- The front bearing of a motor needs a seat that stays true at 110 °C inside an aluminium flange. x runs rearward from the mounting face.
- Flange: a 40 mm bore from x = -0.8 to 13, opened to 42 mm in front of that. Nothing may stand out beyond x = -2.5.
- Bearing 6202: 35 mm outside, x = 4 to 15. The bore of its shoulder may be 30.8 mm at most.
- The bearing goes in from the front and is fixed both ways.
- Load: 262 N radial; 1 kN outward when a pulley is levered off.
- Space for a later 15 x 35 x 4 shaft seal in front of the bearing.
- The stator's potting resin begins at x = 17, and outside 45.2 mm diameter already at x = 15.4. The rotor widens at x = 20.
- 5,000 a year.

Steel expands with the bearing, so its fit stays when the flange grows. The ring is C45, turned, then ground on its fits.

Its outside is 40.08 mm. By 110 °C the aluminium has taken back 40 x 11e-6 x 90 = 0.04, and half the grip is left. Pressing closes the bore, so it is ground to 35.03 and ends near 35.00.

A rear lip of 30.6 mm bore is the bearing's shoulder; a circlip groove in front holds the other side. A 41.6 mm collar stops the ring going rearward. For the outward pull, a second groove behind the flange takes a circlip: its land of 1.65 mm shears at 1,000 / (π x 37.5 x 1.65) = 5 MPa.

The ring starts at x = -2.3, which leaves 4.7 mm before the front groove for the seal.

The model, in CadQuery:

```python
"""Front seat ring. z = 0 is its front face, at x = -2.3 from the mounting face; z runs rearward along the shaft."""

import cadquery as cq

HOUSING_X = 9
LEAD_IN = 0.5
SPIGOT_L = 4
FRONT_BEARING, FRONT_BEARING_X = (15, 21.4, 35, 11), 4  # 6202: bore, inner ring, outside, width
FRONT_RING_D, FRONT_RING_X, FRONT_RING_L, FRONT_RING_LIP = 40, -2.3, 18.8, 30.6  # a 6202 wants a shoulder of 30.8 at most
COLLAR = 0.8
COLLAR_L = 1.5
FRONT_RING_FIT = 0.08
FRONT_SEAT_OPEN = 0.03
BORE_CLIP = (37, 1.6)
RING_CLIP = (37.5, 1.85)

RING_CLIP_Z = HOUSING_X + SPIGOT_L - FRONT_RING_X  # a circlip behind the flange takes a pull on the shaft; 1 kN shears its land with 5 MPa

outer, collar, seat = (FRONT_RING_D + FRONT_RING_FIT) / 2, FRONT_RING_D / 2 + COLLAR, (FRONT_BEARING[2] + FRONT_SEAT_OPEN) / 2
bearing, (groove, width) = FRONT_BEARING_X - FRONT_RING_X, BORE_CLIP
shoulder = bearing + FRONT_BEARING[3]

bore_groove = cq.Workplane("XY", origin=(0, 0, bearing - width)).circle(groove / 2).extrude(width)
clip_groove = (
    cq.Workplane("XY", origin=(0, 0, RING_CLIP_Z))
    .circle(collar)
    .circle(RING_CLIP[0] / 2)
    .extrude(RING_CLIP[1])
)

ring = (  # its mouth takes the optional 15 x 35 x 4 shaft seal
    cq.Workplane("XZ")
    .polyline([
        (seat + LEAD_IN, 0), (collar, 0), (collar, COLLAR_L), (outer, COLLAR_L), (outer, FRONT_RING_L - 1),
        (outer - 0.4, FRONT_RING_L), (FRONT_RING_LIP / 2, FRONT_RING_L), (FRONT_RING_LIP / 2, shoulder),
        (seat, shoulder), (seat, LEAD_IN),
    ])
    .close()
    .revolve(360, (0, 0, 0), (0, 1, 0))
    .cut(bore_groove)
    .cut(clip_groove)
)

result = ring
```
